A small blower and its pressure switch need a seat between two floor beams inside an outdoor exhibit; one is made a year. With the seat's middle as datum, the beams run lengthwise at ±205 mm and offer M6 threads at ±110 mm along them. The blower weighs 0.9 kg and has two M4 fixing lugs 160 mm apart, centred 40 mm to the left. The switch weighs 0.1 kg and has two M4 lugs 76 mm apart, centred 130 mm to the right. All lugs lie on the crosswise middle line. Skins shelter the place from direct rain, and there is no access from below to hold a nut.

About 10 N has to be carried across 410 mm, so strength decides nothing here; the threads do. Without access from below, the M4 screws must hold in the plate itself. A 4 mm sheet gives them nearly six turns, and it lies flat without folded edges.

The tray is a 470 × 260 mm rectangle, laser cut from 5052-H32. That leaves 30 mm from the beam screws to the short edges and 20 mm to the long ones. Four 6.6 mm holes take the M6 screws. The four M4 holes are tapped at -120, 40, 92 and 168 mm on the middle line.

Corners are rounded to 10 mm, because the tray is passed in by hand through the hatch. The alloy stands damp air bare, so it gets no coating.

The part in FreeCAD (millimetres):

```python
"""Blower tray."""

import FreeCAD as App
import Part
from FreeCAD import Vector

CLEAR = {3: 3.4, 4: 4.5, 5: 5.5, 6: 6.6, 8: 9, 10: 11}
BEAM_X = 205
BOX_SCREW = 110
TRAY = (470, 260, 4)
BLOWER_AT = (-40, 0)
SENSOR_AT = (130, 0)
BOTH = (-1, 1)


def corners(x, y):
    return [(i * x, j * y) for i in BOTH for j in BOTH]


def plate(points, thickness, holes=(), radius=0):
    """A flat piece through the points, with holes given as (centres, diameter)."""
    outline = Part.makePolygon([Vector(x, y, 0) for x, y in points + points[:1]])
    part = Part.Face(outline).extrude(Vector(0, 0, thickness))
    if radius:
        upright = [e for e in part.Edges if e.BoundBox.ZLength > thickness / 2]
        part = part.makeFillet(radius, upright)
    drills = [
        Part.makeCylinder(d / 2, thickness + 2, Vector(x, y, -1))
        for centres, d in holes
        for x, y in centres
    ]
    return part.cut(drills) if drills else part


def span(x0, x1, y0, y1):
    return [(x0, y0), (x1, y0), (x1, y1), (x0, y1)]


BOX_FEET = corners(BEAM_X, BOX_SCREW)

holes = [(BOX_FEET, CLEAR[6]), ([(BLOWER_AT[0] + x, 0) for x in (-80, 80)] + [(SENSOR_AT[0] + x, 0) for x in (-38, 38)], 4)]

result = plate(span(-TRAY[0] / 2, TRAY[0] / 2, -TRAY[1] / 2, TRAY[1] / 2), TRAY[2], holes, 10)
Part.show(result)
```
